- Purpose: carries the thin outer cover of a robot's left forearm on the metal spar inside. The cover must come off for service, with no screws on its outer side.
- Datum: elbow axis; x to the fingertip, y to the arm's back, z outward from the cover's seam; mm.
- Spar: face at z −6. Four M3 screws come through it at (78, 29), (78, −11), (278, 20) and (278, −2), and reach 5 past it.
- Cover: wall 2.2, rounded, crown at y 9. Outside at x 58: y −35 to 56, height 55.5; at x 125: −34 to 53, 46; at x 240: −24 to 43, 20; at x 295: −20 to 38, 14.
- Elbow parts fill the cover up to x 70.
- Load: 70 N at the tip, x 325.
- 24 a year, indoors.

The cover's inside curves both ways while the spar is flat. A print follows both without a tool, so this is PETG, printed on the flat face that stands on the spar. Its top follows the cover's inside with 0.1 mm left for adhesive.

Four posts of 11 mm stand over the screws. Each has a 4 mm hole, 4 deep, for an M3 insert, and a clearance hole beyond it to 8 mm, so the screw can't bottom.

A 70 N push at the tip puts 70 × (325 − 78) / 200 = 86 N on the far pair of posts, or 43 N on each screw.

Two ribs, 3 mm thick, run lengthwise from post to post and up to the skin. They stiffen the cover and give the adhesive a long line. Two flat webs, 9 wide and 2 thick, join the ribs across, so that the core stays in one piece and the posts keep their spacing. The near posts start at x 72.5, clear of the elbow.

The model, in build123d:

```python
"""Left forearm outer core."""

import math
from functools import cache
from build123d import *

def sin(a):
    return math.sin(math.radians(a))


def cos(a):
    return math.cos(math.radians(a))


LEFT, RIGHT = SIDES = (1, -1)
CLEAR = {2: 2.4, 2.5: 2.9, 3: 3.4, 4: 4.5, 5: 5.5, 6: 6.6, 8: 9}  # ISO 273, medium
FAR_PRINTED = 3.8
GLUE = 0.1
FOREARM = dict(rows=[(-28, -28, 42, 3, 18, 50.5), (4, -30, 55, 4, 21, 57.5), (58, -35, 56, 9, 21, 55.5), (125, -34, 53, 9, 19, 46), (185, -29, 48, 9, 18, 33), (240, -24, 43, 9, 17, 20), (295, -20, 38, 9, 16, 14)], ends=(21, 30), full=2.3, fall=(1, 1))
COVER_WALL = 2.2
TIP_FLAT = 2
FORE_POSTS = ((78, 9, 20), (278, 9, 11))
SCREW_WELL = 6.5
CORE_POST = 11
CORE_RIB = 3
CORE_WEB = 2
FORE_SPAR_T = 3
FORE_SPAR_Z = -9


def slopes(points, steps=None):
    """Tangents of the smooth curve through points: an open one with the given steps between them, or a closed one with even steps."""
    n, out = len(points), []
    for values in zip(*points):
        d = [0.0] * n
        for _ in range(22):
            for k in range(n):
                if steps:
                    near = [(i, 1 / steps[min(i, k)]) for i in (k - 1, k + 1) if 0 <= i < n]
                    d[k] = sum(w * (3 * w * (values[i] - values[k]) * (i - k) - d[i]) for i, w in near) / (2 * sum(w for _, w in near))
                else:
                    d[k] = (3 * (values[(k + 1) % n] - values[k - 1]) - d[k - 1] - d[(k + 1) % n]) / 4
        out.append(d)
    return list(zip(*out))


def meridians(rings):
    """For each place round the rings, the control points of the smooth line that runs through all of them."""
    steps = [sum(map(math.dist, a, b)) / len(a) for a, b in zip(rings, rings[1:])]
    lines = []
    for nodes in zip(*rings):
        p, d = [Vector(v) for v in nodes], [Vector(v) for v in slopes(nodes, steps)]
        lines.append([p[0]] + [v for k, h in enumerate(steps) for v in (p[k] + d[k] * h / 3, p[k + 1] - d[k + 1] * h / 3, p[k + 1])])
    return lines


def rounding(a, corner, b):
    """The control points that carry a meridian from a round a corner to b."""
    return [a + (corner - a) * 0.6, b + (corner - b) * 0.6, b]


def around(lines, row):
    return [Vector(v) for v in slopes([tuple(line[row]) for line in lines])]


def inset(lines, wall):
    """The meridians of the surface that lies one wall further in."""
    last, out = len(lines[0]) - 1, [list(line) for line in lines]
    for row in range(0, last + 1, 3):
        for line, new, across in zip(lines, out, around(lines, row)):
            new[row] = line[row] - across.cross(line[min(row + 1, last)] - line[max(row - 1, 0)]).normalized() * wall
    for line, new in zip(lines, out):
        for row in range(0, last, 3):
            a, b = new[row] - line[row], new[row + 3] - line[row + 3]
            mitre = (a + b) / (1 + a.dot(b) / wall ** 2) if wall else a
            new[row + 1], new[row + 2], _ = (p + shift for p, shift in zip(line[row + 1:], rounding(a, mitre, b)))
    return out


def net(lines):
    """The control points of the surface through the meridians, ring by ring."""
    n, rings = len(lines), []
    for row in range(len(lines[0])):
        d = around(lines, row)
        rings.append([v for j in range(n) for v in (lines[j][row], lines[j][row] + d[j] / 3, lines[(j + 1) % n][row] - d[(j + 1) % n] / 3)] + [lines[0][row]])
    return rings


def patches(rings):
    return [Face.make_bezier_surface([r[j:j + 4] for r in rings[i:i + 4]]) for i in range(0, len(rings) - 1, 3) for j in range(0, len(rings[0]) - 1, 3)]


def flat_cap(ring):
    return Face(Wire([Edge.make_bezier(*ring[j:j + 4]) for j in range(0, len(ring) - 1, 3)]))


def sewn(faces):
    solid = Solid(Shell(faces))
    return solid if solid.volume > 0 else Solid(solid.wrapped.Reversed())


@cache
def pod_lines(rows, ends, full, fall, sunk):
    """The meridians of a rounded body along X whose widest line lies sunk below Z = 0. rows: (x, y from, y to, y of the crown, height)."""
    def dome(row, next_row, depth, fall):
        middle, reach = (row[1] + row[2]) / 2, depth / abs(next_row[0] - row[0])
        for angle in (24, 47, 68, 86):
            t, f = sin(angle) ** 0.93, cos(angle) ** 0.93
            ahead = [v - (n - v) * reach * t * 0.7 for v, n in zip(row, next_row)]
            yield row[0] + math.copysign(depth * t, row[0] - next_row[0]), *(middle + (v - middle) * f for v in ahead[1:4]), math.hypot(ahead[4] * max(f ** fall, 0.08), TIP_FLAT)

    rings = []
    for x, low, high, mid, top in [*dome(rows[0], rows[1], ends[0], fall)][::-1] + [*rows, *dome(rows[-1], rows[-2], ends[1], 1)]:
        back, front = ([(x, mid + (edge - mid) * cos(a) ** (2 / full), (top + sunk) * sin(a) ** (2 / full) - sunk) for a in (0, 20, 45, 70)] for edge in (high, low))
        arch = [*back, (x, mid, top), *front[::-1]]
        rings.append(arch + [(x, y, -z - 2 * sunk) for x, y, z in arch[-2:0:-1]])
    return meridians(rings)


@cache
def pod(sizes, wall=0):
    lines = inset(pod_lines(*sizes), wall)
    for k in (0, -1):
        for line in lines:
            line[k] = Vector(lines[0][k].X, line[k].Y, line[k].Z)
    rings = net(lines)
    return sewn([flat_cap(rings[0]), *patches(rings), flat_cap(rings[-1])])


def half(form, inner, hand=1):
    """The sizes of one half of a cover; hand -1 mirrors them."""
    rows = tuple((x, *sorted((hand * low, hand * high)), hand * mid, depths[not inner]) for x, low, high, mid, *depths in form["rows"])
    return rows, form["ends"], form["full"], form["fall"][not inner], form.get("sunk", 0)


UP = (Align.CENTER, Align.CENTER, Align.MIN)


def post_spots(posts, hand=1):
    return [(x, hand * middle + side * spacing) for side in SIDES for x, middle, spacing in posts]


def handed(side, inner):
    """The inner halves lie turned over, so the left inner one is drawn with the right outer one's hand."""
    return -side if inner else side


def core(sizes, spots, base, floor=None, web=CORE_WEB, hole=CLEAR[3]):
    """Posts and ribs that are bonded into a cover and stand on the spar at base. With a floor, screws pass through them; without, they hold inserts."""
    with BuildPart() as part:
        with BuildSketch(Plane.XY.offset(base)):
            with Locations(spots):
                Circle(CORE_POST / 2)
            for a, b in (spots[:2], spots[2:]):
                SlotCenterPoint((Vector(a) + Vector(b)) / 2, b, CORE_RIB)
        extrude(amount=150)
        with BuildSketch(Plane.XY.offset(base)):
            for a, b in (spots[1::2],) if floor and floor > 10 else (spots[::2], spots[1::2]):
                SlotCenterPoint((Vector(a) + Vector(b)) / 2, b, CORE_POST - 2)
        extrude(amount=web)
        add(pod(sizes, COVER_WALL + GLUE), mode=Mode.INTERSECT)
        with Locations([(*spot, base) for spot in spots]):
            Cylinder(hole / 2, floor or 8, align=UP, mode=Mode.SUBTRACT)
            with Locations((0, 0, floor or 0)):
                Cylinder(*((SCREW_WELL / 2, 150) if floor else (4 / 2, 4)), align=UP, mode=Mode.SUBTRACT)
    return part.part


FORE_FLOOR = 2
side = LEFT
inner = False

hand = handed(side, inner)
sizes, spots = half(FOREARM, inner, hand), post_spots(FORE_POSTS, hand)

result = core(sizes, spots, -FORE_SPAR_Z, FORE_FLOOR, hole=FAR_PRINTED) if inner else core(sizes, spots, FORE_SPAR_Z + FORE_SPAR_T)
```
